Design the lid that keeps spray and sun off the electronics at one end of a drone. Take the aircraft's centre as datum, y outward, and z from the lower deck's top face. The lid is held by M3 threads in four posts at z = 25: two at (±196, 310), facing out and 32° back towards the centre, and two at (±76, 443), facing 80° round towards the nose. The posts' faces lean inward by 3° as they rise. Arm tubes 50 mm square leave through the front on the centre line, and through each front corner at 10° to the x axis, outward and towards the nose, on axes that cross the centre line at y = 361. The nose tube ends at y = 452 in a hinge flange of 60 mm diameter. The deck above the tubes ends at z = 53 and runs out over the corner tubes at their full width. Two body beams 30 mm wide, at x = ±145, run under that deck and out at the lid's back. Inside y = 245 the lid's wall ends above the deck and presses 1 mm into a rubber seal, 8 mm high, along the deck's edge. Electronics and leads reach z = 80. It is lifted off for service; 300 are needed a year.

At 300 a year a shell this size suits vacuum forming over a single tool. ASA stands up to sun and rain without paint. The sheet gives a wall of about 2 mm, and the sides have 3° of draft, which matches the posts, so the screws pull the wall flat against them.

The rim hangs 6 mm below the lower deck's top face, so between the arms side spray meets wall and not a gap. The roof has a crowned ridge that falls towards the nose; the curve stiffens thin sheet and sheds water. Its edges are rounded to 8 mm so that the sheet doesn't thin sharply there.

After forming, three notches are milled for the arms. They are 62 mm high, which clears the deck by 3 mm, and the nose notch is 62 mm wide, with 6 mm beside the tube and 1 mm beside the hinge flange as the lid is lifted off. The corner notches run from x = ±143 to ±207 on the rim and leave 2.5 mm beside the tubes. Their rounded top corners set this width: they clear the deck's edge by 1.3 mm on the inner side and 1.6 mm on the outer. From ±144.5 to ±206 they would come within 0.3 mm and 0.8 mm of it, and a formed sheet this wide can vary by more than that. A step of the same height clears the beams at the back, and the seal closes the 3 mm left above the deck. Four 3.4 mm holes take the screws.

The model, in CadQuery:

```python
"""Cover. z = 0 is its rim, 6 mm below the lower deck's top face."""

import math
import cadquery as cq

CLEAR = {2.5: 2.9, 3: 3.4, 4: 4.5, 5: 5.5, 6: 6.6}
ARM_Z = 575
ROOT = 50
FLOOR_Z = ARM_Z - ROOT / 2
COVER_Z, COVER_WALL, COVER_DRAFT, COVER_EDGE_R = 544, 2, 3, 8
COVER_PLAN = [(170, 204, 14), (170, 262, 60), (228, 354, 30), (112, 440, 30), (42, 453, 60)]  # x, y, corner radius
COVER_ROOF = [(180, 116, 133), (280, 100, 128), (380, 70, 114), (470, 42, 93)]  # y, half width and height of the ridge
COVER_WING_X, COVER_WING_H = 250, 72
NOTCH_H, NOTCH_R, NOSE_NOTCH_W, SIDE_NOTCH_X, NOTCH_LEAN, NOTCH_Y = 62, 6.5, 62, (143, 207), 4, 362
COVER_STEP_Y, COVER_STEP_R = 245, 3


def sin(a):
    return math.sin(math.radians(a))


def cos(a):
    return math.cos(math.radians(a))


def tan(a):
    return math.tan(math.radians(a))


def rounded(corners):
    """A polygon through (x, y, corner radius)."""
    face = cq.Face.makeFromWires(cq.Wire.makePolygon([cq.Vector(x, y, 0) for x, y, _ in corners], close=True))
    for x, y, r in corners:
        corner = min(face.Vertices(), key=lambda v: (v.Center() - cq.Vector(x, y, 0)).Length)
        face = face.fillet2D(r, [corner])
    return face.outerWire()


def mirrored(half):
    return [*half, *[(-x, y, r) for x, y, r in half[::-1]]]


def post_place(first, side):
    """The middle of a facet of the cover's rim, with x pointing out of it."""
    (x0, y0, _), (x1, y1, _) = COVER_PLAN[first:first + 2]
    angle = math.degrees(math.atan2(x0 - x1, side * (y1 - y0)))
    return cq.Location(cq.Vector(side * (x0 + x1) / 2, (y0 + y1) / 2, 0), cq.Vector(0, 0, 1), angle)


POSTS = [post_place(first, side) for first in (1, 3) for side in (1, -1)]


def cover_inside(z):
    """How far the cover's inner wall lies in from the rim, at a height above the lower deck."""
    return COVER_WALL + (FLOOR_Z - COVER_Z + z) * tan(COVER_DRAFT)


INWARD = cq.Vector(-cos(COVER_DRAFT), 0, -sin(COVER_DRAFT))
COVER_SCREW = cq.Vector(-cover_inside(ROOT / 2), 0, ROOT / 2)
COVER_SCREW_SEAT = COVER_SCREW - INWARD * (COVER_WALL * cos(COVER_DRAFT))


def roof_section(y, ridge, height, drop):
    """Across the cover: a crowned ridge, a crease, and hollow shoulders that run out to the wings."""
    ridge -= 0.4 * drop  # keeps the wall even on the shoulders
    run, fall = COVER_WING_X - ridge, height - COVER_WING_H
    half = [(0, height + 3), (ridge / 2, height + 2.2), (ridge - 10, height), (ridge, height - 2.5), (ridge + 12, height - 2.5 - 0.17 * fall),
            (ridge + 0.4 * run, COVER_WING_H + 0.42 * fall), (ridge + 0.7 * run, COVER_WING_H + 0.16 * fall), (COVER_WING_X, COVER_WING_H)]
    crown = [*[(-x, z - drop) for x, z in half[:0:-1]], *[(x, z - drop) for x, z in half]]
    return (
        cq.Workplane("XZ", origin=(0, y, 0))
        .spline(crown)
        .lineTo(COVER_WING_X, -40)
        .lineTo(-COVER_WING_X, -40)
        .close()
        .val()
    )


def cover_body(inset, below=0):
    """The solid cover, or the room inside it; "below" carries its walls on under the rim."""
    plan = rounded(mirrored(COVER_PLAN))
    if inset or below:
        plan = plan.offset2D(below * tan(COVER_DRAFT) - inset)[0]
    roof = cq.Solid.makeLoft([roof_section(*row, inset) for row in COVER_ROOF])
    return (
        cq.Workplane("XY")
        .add(plan.moved(cq.Location(cq.Vector(0, 0, -below))))
        .toPending()
        .extrude(150 + below, taper=COVER_DRAFT)
        .intersect(cq.Workplane(obj=roof))
        .faces(">Z")
        .edges()
        .fillet(COVER_EDGE_R - inset)
    )


def notch(left, right, lean):
    outline = [(x - z * tan(lean), z) for x, z in [(left, -10), (right, -10), (right, NOTCH_H), (left, NOTCH_H)]]
    return (
        cq.Workplane("XZ", origin=(0, NOTCH_Y, 0))
        .polyline(outline)
        .close()
        .extrude(-100)
        .edges("|Y")
        .edges(">Z")
        .fillet(NOTCH_R)
    )


NOTCHES = [notch(-NOSE_NOTCH_W / 2, NOSE_NOTCH_W / 2, 0), notch(*SIDE_NOTCH_X, NOTCH_LEAN), notch(-SIDE_NOTCH_X[1], -SIDE_NOTCH_X[0], -NOTCH_LEAN)]

cover = cover_body(0).cut(cover_body(COVER_WALL, 1))
for tool in NOTCHES:  # over the arms' roots
    cover = cover.cut(tool)

# the step over the beams
step = (
    cq.Workplane("XY", origin=(0, COVER_STEP_Y - 40, 0))
    .box(2 * COVER_WING_X, 80, 2 * NOTCH_H)
    .edges("|X")
    .fillet(COVER_STEP_R)
)
cover = cover.cut(step)

# screw holes, square to the drafted wall
seat = COVER_SCREW_SEAT + cq.Vector(0, 0, FLOOR_Z - COVER_Z)
drill = cq.Solid.makeCylinder(CLEAR[3] / 2, 4 + 0.5, seat - INWARD * 0.5, INWARD)
for post in POSTS:
    cover = cover.cut(cq.Workplane(obj=drill.moved(post)))

result = cover
```
